A parachute pack must slide down out of its bay in a survey aircraft without catching on anything. The bay's front wall has a service window that needs a removable cover. Heights are from the thrust line, y from the middle.

- Window: y = -24 to 24, z = -43.1 to -7.1.
- The wall stands between a ledge at z = -46.1 and a tray at z = 1.0, and is 88 mm wide.
- Pack and ejector plate pass with only 1 mm of play in front of the wall.
- The servo behind the window is changed from inside the bay, so the cover must come off and go back on.
- Only light rubbing from the fabric pack.

With 1 mm of play in front of the wall, thickness decides this part. A 0.5 mm polycarbonate sheet takes half of it and still leaves the pack free, provided that the tape behind it is a film of 0.1 mm at most. Then 0.4 mm is left, just as much as the ejector plate can shift in its guides; foam tape of 1 mm would jam plate and pack. The sheet is smooth, and tough enough to be peeled off and used again. Laser cutting gives the outline in one pass.

The cover is 60 mm wide, so it laps the window by 6 mm on each side, where double-sided tape holds it. No screw head can then catch the fabric.

In height it nearly fills the wall: 46.7 mm out of 47.1 mm. That leaves 0.2 mm at the ledge and at the tray. The upper edge thus lies above the pack, where no fold can hook in as it slides down. The lower edge faces the way out and lets the pack go, but it could catch a fold as the pack is pushed in, so the tape also runs along the lower lap. The lap is only 2.8 mm below the window but 7.9 mm above it. The corners are rounded to 2 mm.

The part in CadQuery (millimetres):

```python
"""Latch cover. Taped over the service window in the bay's front wall, so that the pack meets a smooth wall.

Drawn lying flat: x here is y in the aircraft, and y here is the height from the thrust line.
"""

import cadquery as cq

SKIN = 0.5
WALL = 0.8
PLY = 3
GLUE = 0.1  # bond line
SLOT_PLAY = 0.2  # gap at the ledge and at the tray
SENSOR_LAP = 6
BELLY = 50
FLOOR = WALL - BELLY
AVIONICS_Z = 1
LATCH_WINDOW = (48, 36)
LEDGE_TOP = FLOOR + GLUE + PLY

result = (
    cq.Workplane("XY")
    .center(0, (AVIONICS_Z + LEDGE_TOP) / 2)
    .rect(LATCH_WINDOW[0] + 2 * SENSOR_LAP, AVIONICS_Z - LEDGE_TOP - 2 * SLOT_PLAY)
    .extrude(SKIN)
    .edges("|Z")
    .fillet(2)
)
```
